This part joins an electric actuator to its foot and carries its rated 2,000 N, push and pull, and up to 3,000 N if the rod jams, where the controller cuts the motor off. Take the foot pin's axis as zero, with heights up the rod.

The pin is 9.98 mm, between two cheeks 12.8 mm apart. The cheeks' top edges are the swing stops: they must meet a flat underside 11 mm up, 10 to 16 mm either side of the pin. Between these stops the cheeks rise to 10.2 mm.

Above sits an aluminium gear block with its underside at 16 mm, a 31.99 mm bore and four M3 threads at ±14 mm both ways. In that bore is a thrust bearing, 32 mm across, with its lower face at 17.6 mm. Your part must clamp its outer ring upward. The turning inner ring, 18.4 mm across, carries a 17 mm washer that hangs down to 14.1 mm. Two are needed each year.

In push the bearing should press straight onto this part, so the screws carry the rod's force only in pull: at most 750 N each, about 149 MPa in M3. It is milled from 6061-T6, in one piece from lug to bearing.

A 31.95 mm spigot rises to the bearing. The flange under it ends at 15.7 mm, 0.3 mm short of the block, so the screws clamp the ring and not the block's face. A recess 26 mm wide and 1 mm deep keeps the spigot on the outer ring alone. Below it a 19 mm well goes down to 13.4 mm and clears the turning washer by 0.7 mm.

The lug is 12 mm thick, with 0.4 mm to each cheek, and has a 10.1 mm eye: 3,000/(10 × 12) = 25 MPa at most. Fillets of 5 mm join it to the 37 mm square flange, whose screws are countersunk to leave the underside flat for the stops.

CAD program (CadQuery, mm):

```python
"""Rear mount. Its spigot clamps the thrust bearing in the console, so the rod's push goes straight to the pin; its pull goes through the screws."""

import cadquery as cq

CLEARANCE = {3: 3.4, 4: 4.5, 5: 5.5, 6: 6.6, 8: 9.0}
COUNTERSINK = {3: 6.72, 5: 11.2}
LEAD_IN = 0.5
SMALL_EDGE = 0.3
EYE_D = 10.1
MOUNT_Z, MOUNT, MOUNT_CORNER, LUG_R, LUG_T, LUG_ROOT_R = 11, 37, 3, 10, 12, 5
MOUNT_SCREW_AT, MOUNT_WELL_D, MOUNT_WELL_Z, MOUNT_RELIEF_D, MOUNT_RELIEF = 14, 19, 13.4, 26, 1
MOUNT_SPIGOT_D, MOUNT_GAP = 31.95, 0.3  # the flange stays this far off the console, so that its screws, set to 1 N m, draw the spigot onto the bearing
MOUNT_SPOTS = [(i * MOUNT_SCREW_AT, j * MOUNT_SCREW_AT) for i in (-1, 1) for j in (-1, 1)]
MOTOR_Z = 42
WHEEL_FACE = 7
HUB_LENGTH = 5
BEARING_WIDTH = 15.9
SHOULDER_Z = MOTOR_Z + WHEEL_FACE / 2
WHEEL_Z = SHOULDER_Z - WHEEL_FACE - HUB_LENGTH
BEARING_Z = WHEEL_Z - BEARING_WIDTH
CONSOLE_Z = 16
MOUNT_TOP = CONSOLE_Z - MOUNT_GAP

lug = (
    cq.Workplane("XZ")
    .moveTo(-LUG_R, 0)
    .threePointArc((0, -LUG_R), (LUG_R, 0))
    .lineTo(LUG_R, MOUNT_Z - LUG_ROOT_R)
    .tangentArcPoint((LUG_ROOT_R, LUG_ROOT_R))
    .lineTo(MOUNT / 2, MOUNT_Z)
    .lineTo(MOUNT / 2, MOUNT_Z + 1)
    .lineTo(-MOUNT / 2, MOUNT_Z + 1)
    .lineTo(-MOUNT / 2, MOUNT_Z)
    .lineTo(-LUG_R - LUG_ROOT_R, MOUNT_Z)
    .tangentArcPoint((LUG_ROOT_R, -LUG_ROOT_R))
    .close()
    .extrude(LUG_T / 2, both=True)
    .copyWorkplane(cq.Workplane("XZ", origin=(0, -LUG_T / 2, 0)))
    .cskHole(EYE_D, EYE_D + 2 * LEAD_IN, 90)
)

flange = (
    cq.Workplane("XY", origin=(0, 0, MOUNT_Z))
    .rect(MOUNT, MOUNT)
    .extrude(MOUNT_TOP - MOUNT_Z)
    .edges("|Z")
    .chamfer(MOUNT_CORNER)
)

spigot = (
    cq.Workplane("XY", origin=(0, 0, MOUNT_TOP))
    .circle(MOUNT_SPIGOT_D / 2)
    .extrude(BEARING_Z - MOUNT_TOP)
    .faces(">Z")
    .edges()
    .chamfer(SMALL_EDGE)
)

mount = (
    lug.union(flange)
    .union(spigot)
    .copyWorkplane(cq.Workplane("XY", origin=(0, 0, BEARING_Z)))
    .cboreHole(MOUNT_WELL_D, MOUNT_RELIEF_D, MOUNT_RELIEF, BEARING_Z - MOUNT_WELL_Z)
    .copyWorkplane(cq.Workplane(cq.Plane(origin=(0, 0, MOUNT_Z), xDir=(1, 0, 0), normal=(0, 0, -1))))
    .pushPoints(MOUNT_SPOTS)
    .cskHole(CLEARANCE[3], COUNTERSINK[3], 90)
)

result = mount
```
